Each of a drone's three legs ends in a foot that meets the soil. The aircraft weighs about 4.7 kg and lands on bare, sometimes soft ground.

- The leg is a carbon tube, 14 mm outside, cut square. Its end lies 63.6 mm above the ground, measured along the leg, and the foot must make up that distance.
- The leg leans 2.3 degrees from upright.
- A drifting touchdown pushes the sole sideways with 10 N.
- A metal detector works just below the feet in flight, so the foot may contain no metal and nothing that conducts.
- It should sink little in loose soil, and weigh little.
- It lives in dust, dew and sun.
- 60 are needed a year.

No metal means no screws, so the leg is glued into a deep socket. The foot is 117 mm tall, which leaves 53 mm of socket above the leg's end, nearly four tube diameters. The bore is 14.4 mm, with a chamfered mouth. A ring at 63.6 mm stops the leg and sets the aircraft's height.

The sole is 16 mm across and widens to 39 mm in the first 16 mm of height. A third of the weight, 15 N, presses on firm ground through the small sole. If the foot sinks to its shoulder, the area is about six times as large.

Below the leg's seat the foot is hollow, with side walls of roughly 2.5 to 4 mm, to save weight. The cavity closes toward the seat at about 50 degrees from level, so it prints without support.

I print it in ASA, which stands up to sunlight, upright on its sole. A wide brim steadies the tall print on its small base.

The part in CadQuery (millimetres):

```python
"""Foot."""

import math
import cadquery as cq

HUB_HEIGHT = 632
TUBE_D = 14
FIT = 0.2  # glue gap round the leg, on the radius
LEG_SEAT = (3, 0, -8.6)
LEG_SPLAY = 2.3
LEG_L = 560
FOOT_H, FOOT_SOLE_R, FOOT_SHOULDER, FOOT_R, FOOT_TOP_R = 117, 8, 14, 19.5, 13.5
LEG_REACH = (HUB_HEIGHT + LEG_SEAT[2] - FOOT_SOLE_R * math.sin(math.radians(LEG_SPLAY))) / math.cos(math.radians(LEG_SPLAY))

bore, seat = TUBE_D / 2 + FIT, LEG_REACH - LEG_L  # seat: height of the leg's end above the sole
profile = (
    cq.Workplane("XY")
    .polyline([
        (FOOT_TOP_R, FOOT_H), (bore + 0.6, FOOT_H), (bore, FOOT_H - 0.6), (bore, seat), (bore - 3, seat), (bore - 3, seat - 4), (FOOT_R - 3.5, seat - 18),
        (FOOT_R - 3, FOOT_SHOULDER + 2), (FOOT_SOLE_R - 1, 5), (0, 5), (0, 0), (FOOT_SOLE_R, 0), (FOOT_R, FOOT_SHOULDER),  # hollow under the leg's seat
    ])
    .threePointArc((FOOT_R - 2, 66), (FOOT_TOP_R, FOOT_H))
    .close()
)
outline = (
    cq.Sketch()
    .face(profile.val())
    .vertices(cq.NearestToPointSelector((FOOT_R, FOOT_SHOULDER, 0)))
    .fillet(5)
    .reset()
    .vertices(cq.NearestToPointSelector((FOOT_TOP_R, FOOT_H, 0)))
    .fillet(4)
    .reset()
)
foot = cq.Workplane("XZ").placeSketch(outline).revolve(360, (0, 0, 0), (0, 1, 0))

result = foot
```
